- Leads three wires, each 1.0 mm across and lying side by side, out of a servo's case.
- Wall: 1.0 mm thick. The wires pass through a notch, 2.6 mm high once the cover has closed it from below. Its flanks narrow upward from 5.4 to 5.1 mm. Datum: the middle of this opening, on the wires' axis.
- Inside, the cover leaves a pocket 7.0 mm wide.
- Outside, the servo drops into a frame with 0.5 mm to spare along its length. The frame has a notch for the wires.
- A pull of 40 N on the wires must end in the wall and not at the solder joints.
- Dust must stay out; watertightness is not asked for.
- Needed: 50,000 a year.

Dust asks for a soft part under pressure, and the pull asks for one that cannot slip out. NBR, moulded with a neck between two flanges, gives both.

The free neck is 5.8 × 3.0 mm, 0.4 mm over the notch each way. When the cover closes, the 2 mm of rubber above and below the wires is squeezed by 20%.

The inner flange takes the pull. It is 1.5 mm thick and stands 0.7 mm out all round, 6.8 × 4.0 mm, which fits the pocket. That gives about 12.7 mm² against the wall, so 40 N is some 3 MPa. It has to be tested, as does the bond between wires and rubber that brings the load there.

The outer rim is only 0.4 mm thick, so that it passes the frame. A slot of 3 × 1 mm takes the wires; a slide in the mould forms it.

The model, in CadQuery:

```python
"""Grommet. Along x, about the middle of the wall; drawn free. It is bonded to the lead over its whole length and squeezed in its notch,
so that a pull of 40 N goes through the inner flange into the wall and not to the board."""

import cadquery as cq

EDGE_R = 0.15
WALL = 1.0
WIRE_D = 1.0
NECK_W, NECK_H, FLANGE_OVER = 5.4, 2.6, 0.7  # grommet, as it sits in its notch
FLANGE_T, RIM_T = 1.5, 0.4  # inside, against a pull on the lead; outside, low enough for the frame opening
SQUEEZE = 0.4  # its free neck is larger by this: 20% of the rubber in height, and as much beside the wires

grommet = cq.Workplane("YZ").rect(NECK_W + SQUEEZE, NECK_H + SQUEEZE).extrude(WALL / 2, both=True)
for x, thickness in ((WALL / 2, RIM_T), (-WALL / 2, -FLANGE_T)):
    flange = (
        cq.Workplane("YZ", origin=(x, 0, 0))
        .rect(NECK_W + 2 * FLANGE_OVER, NECK_H + 2 * FLANGE_OVER)
        .extrude(thickness)
        .edges("|X")
        .fillet(FLANGE_OVER)
    )
    grommet = grommet.union(flange)
grommet = grommet.faces(">X").edges().fillet(EDGE_R)
wires = cq.Workplane("YZ").slot2D(3 * WIRE_D, WIRE_D).extrude(WALL + FLANGE_T, both=True)
grommet = grommet.cut(wires)

result = grommet
```
